Design the hub that joins chain sprockets to a 35 mm axle and keeps the axle's two bearings apart.

Datum is the inner bearing's ring face; the outer bearing's ring face is at 121 mm. Chain planes lie at 28.5 and 62.5 mm. A sprocket may sit in either plane or in both. Each is a 7.94 mm plate with a 52 mm bore and eight 9 mm holes on a 76 mm circle; lightening holes begin at 53.5 mm radius. The axle carries a 10 mm wide key from 5.5 to 115.5 mm, standing 3 mm proud, with round ends.

Peak torque is 539 N m, in both directions. The hub must not creep along the axle. Expect chain oil and damp. Thirty a year: six axles per vehicle.

One turned piece in 7075-T6 does both jobs. It is 121 mm long and fills the space between the rings.

The flange lies between the two chain planes: 34 mm less one plate thickness is 26.06 mm, so a sprocket on either face lands in its plane. Spigots of 51.94 mm centre the 52 mm bores. The flange is 94 mm across, which leaves 5 mm of metal outside the M8 threads on the 76 mm circle and stays clear of the lightening holes.

The eight holes are tapped right through. Screws 20 mm long enter 12 mm from each face, and two of them still miss each other.

The key's straight length is 100 mm. At peak it presses with 539 N m / 17.5 mm = 30.8 kN on 3 x 100 mm, or 103 MPa, which this alloy bears. A radial M6 set screw passes between two of the flange holes and stops creep.

The part in FreeCAD (millimetres):

```python
"""Sprocket carrier. z = 0 is the middle of the flange, 45.5 mm from the inner bearing's ring face; Z points to the outer bearing."""

from math import cos, radians, sin

import FreeCAD as App
import Part
from FreeCAD import Vector


def polar(point, length, angle):
    return point[0] + length * cos(radians(angle)), point[1] + length * sin(radians(angle))


def ring_of(count, diameter, start=0):
    return [polar((0, 0), diameter / 2, start + 360 * k / count) for k in range(count)]


PLATE_8 = 7.94
CLEAR = {3: 3.4, 4: 4.5, 5: 5.5, 6: 6.6, 8: 9, 10: 11, 12: 13.5}
SET_SCREW = 6
LEAD_IN = 0.8
INNER_Y = 170  # middle of the inner bearing, from the vehicle's middle plane
OUTER_Y = 326
UCP207 = dict(bore=35, centre=47.6, length=167, bolts=127, width=48, foot=18, arch=92, arch_w=28, ring=47, ring_w=43, back=17.5, screw=19, grub=8, bolt=12, mouth=2)
OUTER_CHAIN_Y = 250
INNER_CHAIN_Y = 216
AXLE_D = 35
AXLE_RINGS = (INNER_Y + UCP207["back"], OUTER_Y - UCP207["back"])  # the faces of the two bearings' rings, between which the sprocket carrier lies
AXLE_KEY = (10, 8, 110, 5)  # DIN 6885 A: width, height, length, depth in the shaft
KEYWAY = 3.3  # depth in the hubs
CARRIER_Y = (OUTER_CHAIN_Y + INNER_CHAIN_Y) / 2
CARRIER_D = 94
CARRIER_PILOT = 52
CARRIER_BOLT = 8
SET_THREAD_L = 10
CARRIER_HOLES = ring_of(8, 76, 22.5)
CARRIER_T = OUTER_CHAIN_Y - INNER_CHAIN_Y - PLATE_8


def half_section(*points):
    """An outline of (radius, z), to be revolved about Z."""
    corners = [Vector(r, 0, z) for r, z in points]
    return Part.Face(Part.makePolygon(corners + corners[:1]))


def bores(points, diameter):
    """Holes right through the piece, along Z."""
    return [Part.makeCylinder(diameter / 2, 2 * CARRIER_D, Vector(x, y, -CARRIER_D)) for x, y in points]


def keyway(bore, key, depth=KEYWAY):
    return Part.makeBox(bore / 2 + depth, key[0], 2 * CARRIER_D, Vector(0, -key[0] / 2, -CARRIER_D))


def plain_bore(bore, low, high, lead_in=LEAD_IN):
    r = bore / 2
    return [(r + lead_in, low), (r, low + lead_in), (r, high - lead_in), (r + lead_in, high)]


def bored(outside, bore, lead_in=LEAD_IN):
    """The half section of a hub: its outside from the low end to the high, closed by a bore with two lead-ins."""
    return half_section(*outside, *plain_bore(bore, outside[0][1], outside[-1][1], lead_in)[::-1])


def steps(*lengths):
    """The outside of a stepped round piece from rows (diameter, from, to), with its outer corners broken."""
    points = []
    for k, (diameter, low, high) in enumerate(lengths):
        r = diameter / 2
        points += [(r - LEAD_IN, low), (r, low + LEAD_IN)] if k == 0 or lengths[k - 1][0] < diameter else [(r, low)]
        points += [(r, high - LEAD_IN), (r - LEAD_IN, high)] if k == len(lengths) - 1 or lengths[k + 1][0] < diameter else [(r, high)]
    return points


CARRIER_OUTSIDE = steps((CARRIER_PILOT - 0.06, AXLE_RINGS[0] - CARRIER_Y, -CARRIER_T / 2), (CARRIER_D, -CARRIER_T / 2, CARRIER_T / 2),
                        (CARRIER_PILOT - 0.06, CARRIER_T / 2, AXLE_RINGS[1] - CARRIER_Y))
outside = CARRIER_OUTSIDE
bore = AXLE_D
key = AXLE_KEY
holes = CARRIER_HOLES
screw_z = 0

part = bored(outside, bore).revolve(Vector(0, 0, 0), Vector(0, 0, 1), 360)
part = part.cut(keyway(bore, key))
part = part.cut(bores(holes, CARRIER_BOLT))
part = part.cut(Part.makeCylinder(SET_SCREW / 2, CARRIER_D, Vector(0, 0, screw_z), Vector(-1, 0, 0)))
part = part.cut(Part.makeCylinder(CLEAR[SET_SCREW] / 2, CARRIER_D, Vector(-bore / 2 - SET_THREAD_L, 0, screw_z), Vector(-1, 0, 0)))

result = part.removeSplitter()
Part.show(result)
```
